A planet gear 9.5 mm wide runs on needles, and this pin is their inner raceway. The needle cup, once pressed into its gear, measures anywhere from 6.010 to 6.037 mm inside. The pin is held in two carrier cheeks 10.2 mm apart, in 4.18 mm holes that are 2 mm deep, and a 0.3 mm washer with a 4.4 mm bore lies against each cheek. The peak load is 1,030 N, always from the side, at 900 rpm in grease. The pin sits 9.7 mm from the reducer's axis, where 0.01 mm of play already costs 3.5 arc-minutes of backlash, and that is all it may add. Three go into each of 20,000 reducers a year.

Needles need a raceway as hard as themselves, so the pin is 100Cr6, hardened through to 60 HRC. At 60,000 a year it is cropped and headed to its stepped shape, which wastes almost no steel, and then ground.

The raceway is 6.02 mm across and 9.55 mm long. Its shoulders trap the washers against the cheeks, with 0.05 mm to spare over the two. The 4.2 mm stubs are 2.2 mm long, of which about 1.9 mm enters each cheek, with 0.02 mm of press. Each stub carries half the load: 515 N on 13.9 mm² is 37 MPa of shear.

No single diameter suits every cup, since the cups vary by 0.027 mm. I grind the raceways in steps of 0.005 mm, from 6.00 to 6.03 mm, sort them into grades of 0.002 mm, and match each pin to its cup for 0.005 to 0.01 mm of play. Raceway, shoulders and stubs are ground in one plunge, so they share an axis. The wheel is dressed anew for each step, or the stubs would shrink and grow with the raceway, and a 6.00 mm pin would lose its whole press.

CAD program (CadQuery, mm):

```python
"""Planet pin."""

import cadquery as cq

LEAD_IN = 0.3
PLANET_WIDTH, PLANET_FLOAT = 9.5, 0.1
CUP_BORE = 6
RACE_OVER = 0.02  # a pressed-in cup is wider than its nominal bore; the pins come in grades about this size, and each is matched to its cup for 0.005 to 0.01 of play
PIN_D = CUP_BORE + RACE_OVER
STUB_D, STUB_LENGTH = 4.2, 2.2  # both ends of the pin; the reamer for their holes has to pass alongside the carrier's output shaft
RACE_LENGTH = PLANET_WIDTH + PLANET_FLOAT / 2
PIN_LENGTH = RACE_LENGTH + 2 * STUB_LENGTH

stubs = cq.Workplane("XY").circle(STUB_D / 2).extrude(PIN_LENGTH).edges("%CIRCLE").chamfer(LEAD_IN)
race = (
    cq.Workplane("XY")
    .workplane(offset=STUB_LENGTH)
    .circle(PIN_D / 2)
    .extrude(RACE_LENGTH)
    .edges("%CIRCLE")
    .chamfer(LEAD_IN)
)
pin = race.union(stubs)

result = pin
```
